Datum: the case's rim is z = 0, its front edge y = 0; y runs toward the tail.

- Closes a drone's battery pack for good, and locks the pack in the drone until a thumb frees it.
- Case: ABS, 23 x 67 mm, corners of 1.5 mm, 1 mm walls. Its rear wall is cut down to z -2.5 over the middle 12.8 mm.
- The pack slides in nose first. The drone's lugs pass over the lid at z 1.45.
- The drone's tail wall has its inner face at y 58.15; the upper edge of its opening is at z 1.45. The pack's tail stands out behind it, for thumb and finger.
- A charging board, 20.4 mm wide, must be held down: top face at z -6.0, free near its sides at y 61.5.
- The cell's top is at z -1.2, under a foam pad.
- A battery socket stands in a cut-out in the middle of the front wall, 8 mm wide. Its top is at z 0, and the lid keeps it down.
- 200,000 packs a year, plus spares; swapped many times.

The lid is injection-moulded in ABS, like the case, so the two can be welded ultrasonically. It is a 1.2 mm plate with the case's outline. Small ribs inside the long walls centre it sideways before welding. Lengthwise, the welding jig must hold it flush with the case's front, for the barb has only 0.15 mm to spare behind the tail wall. Its front edge is bevelled to lead in under the lugs.

Flat on the case's flat rim, the lid would have nothing to start the melt, and the weld would be weak and uneven. So its underside has a pointed ridge, 0.3 mm high and 0.6 mm wide at its foot, along the middle of the case's 1 mm rim, but not over the rim's cut-outs. The melt leaves a film of up to 0.1 mm under the lid. At least 0.15 mm then stays free under the lugs; board and socket get up to 0.1 mm of play, and the barb as much more overlap, which takes up to about 15% more force to free.

The latch is cut from the plate by two 1 mm slots: 12 mm wide, 19 mm long and 1.7 mm thick. A barb at y 58, 0.9 mm high, catches behind the tail wall with 0.65 mm of overlap. Its front is a ramp, so the pack clicks in by itself. The latch bends at every swap, and sharp corners at its root would start cracks, so the slots end there in a radius of 0.5 mm.

Three ribs near the tail take the thumb, which presses the latch down into the case's cut-out and then pulls. With a rigid root, the latch would need about 11 N. The thin plate round the root bends too, so I expect about 4 N; this must be tested.

Two legs reach down to z -6.0 near the sides and hold the charging board.

The model, in FreeCAD:

```python
"""Battery lid. Here the case's rim is at z = 18.8, not 0; x and y are as in the brief."""

import math
import FreeCAD as App
import Part
from FreeCAD import Vector

WALL, STOUT_WALL = 1.0, 1.2
RIB_DRAFT = 0.75
PACK_HALF, PACK_Y, PACK_Z = 11.5, (0.0, 67.0), (8.6, 20.0)
GRIP_RIBS, GRIP_W = [(61.6, 0.6), (63.6, 0.6), (65.6, 1.0)], 1.1  # (y, height)
LATCH_HALF = 6.0
LATCH_ROOT_Y = 48.0
LATCH_BARB_Y = 58.0
LATCH_BARB_H = 0.9
LATCH_T = 1.7                   # about 4 N on its ribs free the pack
CHARGER_HALF = 10.2
CHARGER_Z = 12.0
CHARGER_LEG_Y = 61.5
BOARD_T = 0.8
RIDGE_W, RIDGE_H, RIDGE_FLANK = 0.6, 0.3, 43  # the flanks leave its point 0.04 wide


def tan(degrees):
    return math.tan(math.radians(degrees))


def outline(plan, z=0.0, inset=0.0):
    """A closed wire round an oblong (x0, x1, y0, y1, radius), moved inward by inset."""
    x0, x1, y0, y1, radius = plan
    x0, x1, y0, y1 = x0 + inset, x1 - inset, y0 + inset, y1 - inset
    if not radius:
        return Part.makePolygon([Vector(x, y, z) for x, y in ((x0, y0), (x1, y0), (x1, y1), (x0, y1), (x0, y0))])
    r = radius - inset
    turns = []
    for x, y, start in ((x0 + r, y0 + r, 180), (x1 - r, y0 + r, 270), (x1 - r, y1 - r, 0), (x0 + r, y1 - r, 90)):
        angles = [math.radians(start + a) for a in (0, 45, 90)]
        turns.append([Vector(x + r * math.cos(a), y + r * math.sin(a), z) for a in angles])
    edges = []
    for turn, following in zip(turns, turns[1:] + turns[:1]):
        edges.append(Part.Arc(*turn).toShape())
        edges.append(Part.makeLine(turn[2], following[0]))
    return Part.Wire(edges)


def prism(plan, z0, z1, inset=0.0, draft=0.0, ref=None):
    """A plan from z0 to z1, at its own size at height ref; a positive draft narrows it upward."""
    if not draft:
        return Part.Face(outline(plan, z0, inset)).extrude(Vector(0, 0, z1 - z0))
    ref = z0 if ref is None else ref
    return Part.makeLoft([outline(plan, z, inset + tan(draft) * (z - ref)) for z in (z0, z1)], True, True)


def oblong(x0, x1, y0, y1, r=0):
    return min(x0, x1), max(x0, x1), y0, y1, r


def block(x0, x1, y0, y1, z0, z1):
    return Part.makeBox(abs(x1 - x0), y1 - y0, z1 - z0, Vector(min(x0, x1), y0, z0))


def rib(x0, x1, y0, y1, root, tip):
    """A drafted rib, at these sizes at its tip."""
    return prism(oblong(x0, x1, y0, y1), root, tip, draft=math.copysign(RIB_DRAFT, tip - root), ref=tip)


def across(profile, half=70.0):
    """A side view of (y, z), drawn through from right to left."""
    points = [Vector(-half, y, z) for y, z in profile]
    return Part.Face(Part.makePolygon(points + points[:1])).extrude(Vector(2 * half, 0, 0))


def pack_plan():
    return oblong(-PACK_HALF, PACK_HALF, *PACK_Y, 1.5)


def grip_ribs(face, way):
    """For the thumb that frees the pack and draws it out."""
    return [rib(-LATCH_HALF + 0.3, LATCH_HALF - 0.3, y - GRIP_W / 2, y + GRIP_W / 2, face, face + way * high) for y, high in GRIP_RIBS]


rim, top, gap = PACK_Z[1] - STOUT_WALL, PACK_Z[1], 1.0

# it starts the melt along the middle of the case's rim, but not over the cut-outs for socket and latch
ridge = prism(pack_plan(), rim, rim - RIDGE_H, (WALL - RIDGE_W) / 2, -RIDGE_FLANK)
ridge = ridge.cut(prism(pack_plan(), rim, rim - RIDGE_H, (WALL + RIDGE_W) / 2, RIDGE_FLANK))
for half, y in ((5.0, PACK_Y[0]), (LATCH_HALF + gap + 0.5, PACK_Y[1])):
    ridge = ridge.cut(block(-half, half, y - 1, y + 1, rim - 1, rim + 1))

lid = prism(pack_plan(), rim, top)
lid = lid.cut(across([(-0.4, top - 0.8), (1.8, top + 0.3), (-0.4, top + 0.3)]))  # the lead-in under the hull's lugs
for s in (1, -1):  # the slots end round, so that no crack starts at the latch's root
    x, r = s * (LATCH_HALF + gap / 2), gap / 2
    left, right = Vector(x - r, LATCH_ROOT_Y + r, rim), Vector(x + r, LATCH_ROOT_Y + r, rim)
    end = Part.Arc(left, Vector(x, LATCH_ROOT_Y, rim), right).toShape()
    sides = Part.makePolygon([right, Vector(x + r, PACK_Y[1] + 1, rim), Vector(x - r, PACK_Y[1] + 1, rim), left])
    lid = lid.cut(Part.Face(Part.Wire([end] + sides.Edges)).extrude(Vector(0, 0, top - rim)))

parts = ridge.Solids
parts += [block(s * (PACK_HALF - WALL - 1.3), s * (PACK_HALF - WALL - 0.1), 10, LATCH_ROOT_Y + 5, rim - 0.8, rim) for s in (1, -1)]
parts += [rib(s * (CHARGER_HALF - 1.2), s * CHARGER_HALF, CHARGER_LEG_Y - 1.2, CHARGER_LEG_Y + 1.2, rim, CHARGER_Z + BOARD_T) for s in (1, -1)]
# The latch: its barb catches behind the tail wall, and the thumb on its ribs frees it
parts.append(across([(LATCH_ROOT_Y - 6, rim), (LATCH_ROOT_Y - 4, top - LATCH_T), (PACK_Y[1], top - LATCH_T), (PACK_Y[1], rim)], LATCH_HALF))
parts.append(across([(LATCH_BARB_Y - 2.5, top), (LATCH_BARB_Y, top), (LATCH_BARB_Y, top + LATCH_BARB_H), (LATCH_BARB_Y - 0.5, top + LATCH_BARB_H)], LATCH_HALF))
parts += grip_ribs(top, 1)

result = lid.multiFuse(parts).removeSplitter()
Part.show(result)
```
